Two battery packs of 1.95 kg each hang from a pair of cross tubes above a drone's deck. This part lies on top of the tubes along the aircraft and ties them together, so that braking and landing cannot rack them.

The cross tubes are 25.4 mm wide and 100 mm apart between centres. An M4 bolt passes down through the middle of each. Round each bolt a 6.9 mm sleeve stands 14.7 mm above the cross tube and takes the bolt's squeeze. There is room for 15 mm behind the rear bolt, 120 mm ahead of the front one, and 20 mm of height. It lives outdoors. One per aircraft, 60 a year.

A bolt would crush a thin tube, but here the sleeve can carry it if it reaches the far wall. Rectangular 6061-T6 tube, 25.4 × 15.875 mm with a 1.2 mm wall, has its upper wall exactly 14.7 mm above the cross tube, so the sleeve's end meets it.

The holes therefore differ. The lower wall has 7 mm holes that let the sleeve in, and the upper has 4.5 mm holes that seat it and pass only the bolt. They are 100 mm apart, the first 12.7 mm from the rear end, so that end lies flush with the cross tube's side.

The tube is sawn to 215 mm and drilled in a jig. It runs on 102 mm past the front bolt. Anodising protects it outdoors.

The part in CadQuery (millimetres):

```python
"""Top rail, drawn upside down about its middle: +Z points down in the aircraft and +X forward."""

import cadquery as cq

SIDES = (-1, 1)
CLEAR = {3: 3.4, 4: 4.5, 6: 6.6}
RAIL_W = 25.4
RAIL_H = 15.875
RAIL_WALL = 1.2
RAIL_R = 2
RAIL_Y = (-105, -5)
SPINE_L = 215
CRUSH_HOLE = 7


def rail_holes(stations):
    holes = cq.Workplane("XY")
    for s, d in zip(SIDES, (CLEAR[4], CRUSH_HOLE)):
        holes = holes.add(
            cq.Workplane("XY", origin=(0, 0, s * RAIL_H / 2))
            .pushPoints([(x, 0) for x in stations])
            .circle(d / 2)
            .extrude(-s * 2 * RAIL_WALL)
        )
    return holes.combine()


TOP_RAIL_HOLES = rail_holes([y - RAIL_Y[0] + (RAIL_W - SPINE_L) / 2 for y in RAIL_Y])
length = SPINE_L

bore = (
    cq.Workplane("XY")
    .box(length, RAIL_W - 2 * RAIL_WALL, RAIL_H - 2 * RAIL_WALL)
    .edges("|X")
    .fillet(RAIL_R - RAIL_WALL)
)

result = (
    cq.Workplane("XY")
    .box(length, RAIL_W, RAIL_H)
    .edges("|X")
    .fillet(RAIL_R)
    .cut(bore)
    .cut(TOP_RAIL_HOLES)
)
```
